A flying floor-cleaning robot needs the right half of its lower flank. Datum: robot axis and floor; angles run from straight right, rearward positive.
- Pan below: radius 146, height 24; 2.9 mm screws at radius 139.5, −76°, −32°, 0° and 58°.
- Light ring above: height 94, inner radius 169.
- Bumper seat: radius 169, heights 42 to 64; its sliding 5 mm pin is 44 mm off centre, height 53, with a 7.4 mm spring round it. Behind the pin, an 8 × 5 mm switch stands 144.5 mm ahead of the axis, its underside at height 47.
- Camera barrel: 32 mm, front centre, height 78.
- 10 mm sensors: sideways at −28° and 63°, height 76; downward at −81° and 35°, radius 156.
- Exhaust bars: 52 × 4.5 mm at 6°, heights 69.5, 80.5, 91.5.
- Brush pod: 18 mm, 76 mm sideways, 142 mm ahead.
- Rear: half of a 134 mm drawer opening, with a 72 mm water tank above; drawer latch catches 168 mm behind the axis, height 53.
- Bumps at 0.3 m/s, 6 kg robot; damp floors.
- 40 yearly.

Curved skin, undercut groove and many seats would need a mould with several slides, which 40 a year can't pay for. I sinter the shell in PA12, standing on end, then fill and paint it.

The wall is mostly 1.4 mm. The bumper's groove folds it inward, and four 1.2 mm ribs tie the groove to the lower bowl, where bumps arrive. At the top it turns in to radius 169 as a ledge for the light ring. Four lugs, 9 mm wide and 2 mm thick, lie on the pan's screw posts.

The bumper pin runs in a 5.6 mm hole at the end of a 14 mm guide. The shelf for its switch runs 6 mm under the guide, since with an overlap of only 1 mm about 4 N at its tip could snap it off. So held, it bears about 21 N there, the limit of its own 10 × 2 mm section. Sensor holes are 10.2 mm, since sintered sizes stray by about 0.15 mm. The downward sensors sit in bosses that give them a level seat on the sloping bowl. The highest exhaust slot breaks through the rim. A thickened block beside the drawer opening has a 2.1 mm pocket for the latch.

CAD program (build123d, mm):

```python
"""Right shell. The front is -y and the right is -x; half_shell draws the left half, which is mirrored at the end."""

import functools
import math
from build123d import *

BODY_R, WAIST_Z, DOME_RISE, DOME_POWER = 178, 74, 77, 2.5  # the dome above is a superellipse, which sets the radius of the shell's top edge
SEAM_Z = 94
LIGHT_T = 3
LIGHT_R, LIGHT_W = 177, 8
DOME_Z = SEAM_Z + LIGHT_T
BUMPER_Z = 53
BUMPER_T = 10
GROOVE_R, GROOVE_LOW, GROOVE_HIGH = 169, 42, 64
BUMP_X = 44
BUMP_WALL_Y = -154
CAMERA_Y = -179.5
CAMERA_Z = 78
CAMERA_D = 32
LOUVRE_ANGLE = 6
LOUVRE_L = 54
LOUVRE_H = 4.5
LOUVRE_Z = 69.5
LOUVRE_PITCH = 11
TANK_W = 72
TANK_LOW = 73
RIM_ANGLES, RIM_Z, RIM_D = (-28, 63), 76, 10  # range sensors round the rim
BOWL_CLIFFS, BOWL_CLIFF_R, BOWL_CLIFF_Z = (-81, 35), 156, 35  # cliff sensors ahead of the castor and behind the wheels
WALL = 1.4
PAN_R = 146
PAN_TOP = 24
LUG_R, LUG_ANGLES = 139.5, (-76, -32, 0, 58)
FREE_3 = 3.4
BOND = SLIP = 0.2  # play of what is bonded or slid into a sintered piece, whose sizes stray by 0.15
BRUSH_X = 76
BRUSH_Y = -142
POD_D = 18
BAY_X = 67
STRIKE_X = 72
LATCH_Y = 168
LATCH_H = 12
BARB = 1.4
LOW = (Align.CENTER, Align.CENTER, Align.MIN)
CUT = Mode.SUBTRACT
sin, cos, tan = (lambda a, f=f: f(math.radians(a)) for f in (math.sin, math.cos, math.tan))
polar = lambda r, a: (r * cos(a), r * sin(a))


def block(x0, x1, y0, y1, z0, z1, mode=Mode.ADD):
    with Locations(((x0 + x1) / 2, (y0 + y1) / 2, (z0 + z1) / 2)):
        Box(abs(x1 - x0), abs(y1 - y0), abs(z1 - z0), mode=mode)


def posts(points, d, z0, z1, mode=Mode.ADD):
    """Upright bosses, or holes."""
    with Locations(*[(x, y, min(z0, z1)) for x, y in points]):
        Cylinder(d / 2, abs(z1 - z0), align=LOW, mode=mode)


def rod(a, b, d, mode=Mode.ADD):
    """A boss or a hole from point a to point b."""
    with Locations(Plane(a, z_dir=Vector(b) - Vector(a))):
        Cylinder(d / 2, (Vector(b) - Vector(a)).length, align=LOW, mode=mode)


def outline(points, plane=Plane.XZ):
    with BuildSketch(plane) as sketch:
        Polygon(*points, align=None)
    return sketch.sketch


def skin_r(z):
    return BODY_R * (1 - ((z - WAIST_Z) / DOME_RISE) ** DOME_POWER) ** (1 / DOME_POWER)


radial = lambda angle, z=0: Rot(0, 0, angle) * Pos(0, 0, z)
LOUVRE_ROWS = [LOUVRE_Z + k * LOUVRE_PITCH for k in range(4)]
BOWL_SENSORS = [polar(BOWL_CLIFF_R, a) for a in BOWL_CLIFFS]


@functools.cache
def half_shell():
    """The white bowl under the light line, with the groove that the bumper lies in."""
    waist = [(BODY_R - 1, GROOVE_HIGH), (BODY_R, WAIST_Z), (skin_r(SEAM_Z), SEAM_Z)]
    bowl = [(PAN_R + 2, PAN_TOP), (161, 31), (GROOVE_R + 1, GROOVE_LOW)]
    with BuildPart() as shell:
        with BuildSketch(Plane.XZ):
            with BuildLine():
                Spline(*bowl)
                Polyline(bowl[2], (GROOVE_R, GROOVE_LOW), (GROOVE_R, GROOVE_HIGH), waist[0])
                Spline(*waist)
                inner = [(waist[2][0] - WALL, SEAM_Z - WALL), (BODY_R - 1.5, RIM_Z + 7), (BODY_R - 1.5, RIM_Z - 7), (waist[0][0] - WALL, GROOVE_HIGH + WALL)]
                hollow = [(GROOVE_R - WALL, GROOVE_LOW - 0.5), (164.6, 36.4), (160, 32.1), (154, 28.2), (PAN_R + 1.5, PAN_TOP + WALL)]
                Polyline(waist[2], (LIGHT_R - LIGHT_W, SEAM_Z), (LIGHT_R - LIGHT_W, SEAM_Z - WALL), *inner, (GROOVE_R - WALL, GROOVE_HIGH + WALL), *hollow, (PAN_R - WALL, PAN_TOP + WALL), (PAN_R - WALL, PAN_TOP), bowl[0])
            make_face()
        revolve(axis=Axis.Z)
        for a in LUG_ANGLES:  # lugs
            with Locations(radial(a)):
                block(LUG_R - 4, PAN_R + 1, -4.5, 4.5, PAN_TOP, PAN_TOP + 2)
        for a in (-50, -14, 20, 45):  # ribs between groove and lower bowl
            extrude(outline([(PAN_R, PAN_TOP + 1), (160.3, 31.7), (GROOVE_R - 0.7, GROOVE_LOW - 1), (GROOVE_R - 0.7, GROOVE_HIGH), (GROOVE_R - 5, GROOVE_HIGH), (GROOVE_R - 7, GROOVE_LOW)], Plane.XZ.rotated((0, 0, a))), 0.6, both=True)
        posts([polar(LUG_R, a) for a in LUG_ANGLES], FREE_3, PAN_TOP, PAN_TOP + 2, CUT)
        posts([(BRUSH_X, BRUSH_Y)], POD_D + 0.8, PAN_TOP - 1, GROOVE_LOW - 2, CUT)
        rod((BUMP_X, BUMP_WALL_Y, BUMPER_Z), (BUMP_X, 1.5 - GROOVE_R + 3, BUMPER_Z), 14)  # guide of the bumper
        rod((BUMP_X, BUMP_WALL_Y - 4, BUMPER_Z), (BUMP_X, -GROOVE_R, BUMPER_Z), 11, CUT)
        rod((BUMP_X, BUMP_WALL_Y, BUMPER_Z), (BUMP_X, -GROOVE_R, BUMPER_Z), 5.6, CUT)
        block(BUMP_X - 5, BUMP_X + 5, BUMP_WALL_Y - 6, BUMP_WALL_Y + 14, BUMPER_Z - 8, BUMPER_Z - 6)  # shelf of its switch, rooted under the guide
        rod((0, CAMERA_Y + 13, CAMERA_Z), (0, CAMERA_Y + 5, CAMERA_Z), CAMERA_D - 0.2)
        rod((0, -160, CAMERA_Z), (0, -190, CAMERA_Z), CAMERA_D - 3, CUT)
        rod((0, CAMERA_Y + 5, CAMERA_Z), (0, -190, CAMERA_Z), CAMERA_D + 0.4, CUT)
        block(-TANK_W / 2 - 0.5, TANK_W / 2 + 0.5, 150, 190, PAN_TOP, DOME_Z, CUT)
        block(BAY_X, STRIKE_X, 152, LATCH_Y + 3, BUMPER_Z - BUMPER_T + 1, BUMPER_Z + BUMPER_T - 1)  # striker of the drawer's latch
        block(BAY_X, BAY_X + BARB + 0.7, 158, LATCH_Y, BUMPER_Z - LATCH_H / 2 - 0.5, BUMPER_Z + LATCH_H / 2 + 0.5, CUT)
        block(-BAY_X, BAY_X, 120, 190, PAN_TOP - 1, TANK_LOW, CUT)  # the drawer's bay
        with BuildPart():  # seats of the cliff sensors
            posts(BOWL_SENSORS, RIM_D + 3.4, PAN_TOP, BOWL_CLIFF_Z)
            revolve(outline([(0, 24.7), (147.7, 24.7), (154, 27.5), (160.5, 31.5), (165, 35.8), (0, 35.8)]), Axis.Z, mode=Mode.INTERSECT)
        posts(BOWL_SENSORS, RIM_D + BOND, PAN_TOP - 1, BOWL_CLIFF_Z, CUT)
        for z in LOUVRE_ROWS[:3]:
            with Locations(radial(LOUVRE_ANGLE, z)):
                block(160, 190, -LOUVRE_L / 2 + 0.85, LOUVRE_L / 2 - 0.85, -LOUVRE_H / 2 - 0.1, LOUVRE_H / 2 + (0.1 if z < LOUVRE_ROWS[2] else 1), CUT)
        for a in RIM_ANGLES:
            rod((*polar(170, a), RIM_Z), (*polar(190, a), RIM_Z), RIM_D + BOND, CUT)
        split(bisect_by=Plane.YZ, keep=Keep.TOP)
    return shell.part


with BuildPart() as shell:
    add(mirror(half_shell(), Plane.YZ, mode=Mode.PRIVATE))

result = shell.part
```
